Inside a small picking head, air sucks cut filaments up a throat. Next to it turns the crank that drives the knife. A wall must keep filaments out of the crank.

- From the throat's axis, a leaf spring's tip ends at 16.4 mm and the crank's disc begins at 19 mm.
- The knife slides underneath. From its top face to the lid is 8.1 mm.
- The housing's side walls are 30.5 mm apart. Each may be grooved, to 17.3 mm from the middle, with the groove's floor 0.3 mm above the knife.
- Suction of 4 kPa acts on one side.
- It must lift out by hand for cleaning, as plant sap sticks.
- One a year.

There are 2.6 mm between spring and crank, so a loose flat plate of 1.5 mm fits, with about half a millimetre free on either side.

It is 34 mm wide and drops into the two side grooves. Its ends stand on their floors, which keeps its lower edge 0.3 mm off the moving knife. At 7.5 mm high it also leaves 0.3 mm under the lid, so that closing the lid never presses it on to the blade. Filaments could still creep through gaps of that size, but slowly, and the plate lifts out without a screw.

Suction pushes with 4 kPa x 34 x 7.5 mm = 1 N, so strength isn't a question. Aluminium 5052 doesn't rust in sap. The plate is laser-cut, with corners rounded to 0.3 mm.

The model, in OpenSCAD:

```openscad
// Baffle, drawn lying flat: its width along x and its height along y, both about its own middle, and its thickness up from z = 0.

$fn = 96;

PLATFORM_T = 14;
LID = -PLATFORM_T / 2;
FLOOR = -17;
KNIFE_T = 1.9;
BAFFLE_T = 1.5;
BAFFLE_W = 34;
BAFFLE_PLAY = 0.3;

BAFFLE_H = LID - FLOOR - KNIFE_T - 2 * BAFFLE_PLAY;

module slab(w, h, z0, z1, radius) {
    translate([0, 0, z0])
        linear_extrude(z1 - z0)
            offset(r = radius)
                square([w - 2 * radius, h - 2 * radius], center = true);
}

slab(BAFFLE_W, BAFFLE_H, 0, BAFFLE_T, 0.3);
```
